We need 260,000 rollers a year, 13 for each of 20,000 motor bearings. Each one rolls between an outer raceway of 97 mm and an inner one of 64.935 mm, with 0.065 mm of total diametral clearance left in the bearing.

Measured from the roller's middle, the outer raceway is sound to 7.715 mm each way, where a root relief begins. Flanges guide the ends; they are 17.03 mm apart at the root, and their faces start 0.4 mm inward of the raceway and open by 0.5° each. A separator pocket 16.3 mm across and 17.3 mm long surrounds the roller.

The worst load is 38.5 kN on one roller. The shaft may tilt 2 arcminutes, and no edge should be overloaded then. Speed is about 14,600 r/min in its pocket, in oil at up to 130 °C.

The raceways and clearance fix the diameter: (97 - 64.935 - 0.065) / 2 = 16 mm. A length of 17 mm leaves 0.03 mm between the flanges at their root.

At this volume the roller is cold-headed from 100Cr6 wire, tumbled, hardened to about 61 HRC and ground on its ends and flank. The R1 corners reach 0.85 mm; a die can fill them, and they keep the roller clear of the flange root. The flank ends 7.65 mm from the middle, just short of the relief at 7.715 mm.

A straight cylinder would load its ends hardest. Only the middle 4 mm is straight here, and the rest falls along a logarithmic curve to 0.035 mm. Two arcminutes of tilt shifts the flank's end by 0.0045 mm, much less than that fall. The ends are flat for the flanges to guide.

The part in CadQuery (millimetres):

```python
"""Roller. Crowned roller; origin in its middle."""

from math import exp, log, radians, sin
import cadquery as cq

ROLLER_D = 16
ROLLER_L = 17
ROLLER_CORNER, ROLLER_CORNER_R = 0.85, 1  # reach and radius; the flank between the corners gives the whole bearing a static radial rating of 112 kN by ISO 76
STRAIGHT_L = 4  # the flank's middle
CROWN_DROP, CROWN_RATE = 0.035, 0.01  # logarithmic crown, free of edge stress up to that rating


def crown_points():
    """A roller's flank as (radius, z), from its straight middle to its corner; closer together where it falls faster."""
    length, fall = (ROLLER_L - STRAIGHT_L) / 2 - ROLLER_CORNER, 1 - exp(-CROWN_DROP / CROWN_RATE)
    shares = [sin(radians(angle)) for angle in range(0, 91, 6)]
    return [(ROLLER_D / 2 + CROWN_RATE * log(1 - fall * share**2), STRAIGHT_L / 2 + share * length) for share in shares]


radius, end = ROLLER_D / 2, ROLLER_L / 2
crown = crown_points()
lower_crown = [(r, -z) for r, z in reversed(crown)]
end_radius = radius - CROWN_DROP - ROLLER_CORNER

roller = (
    cq.Workplane("XZ")
    .moveTo(0, -end)
    .lineTo(end_radius, -end)
    .radiusArc(lower_crown[0], -ROLLER_CORNER_R)
    .spline(lower_crown)
    .lineTo(*crown[0])
    .spline(crown)
    .radiusArc((end_radius, end), -ROLLER_CORNER_R)
    .lineTo(0, end)
    .close()
    .revolve(360, (0, 0), (0, 1))
)

result = roller
```
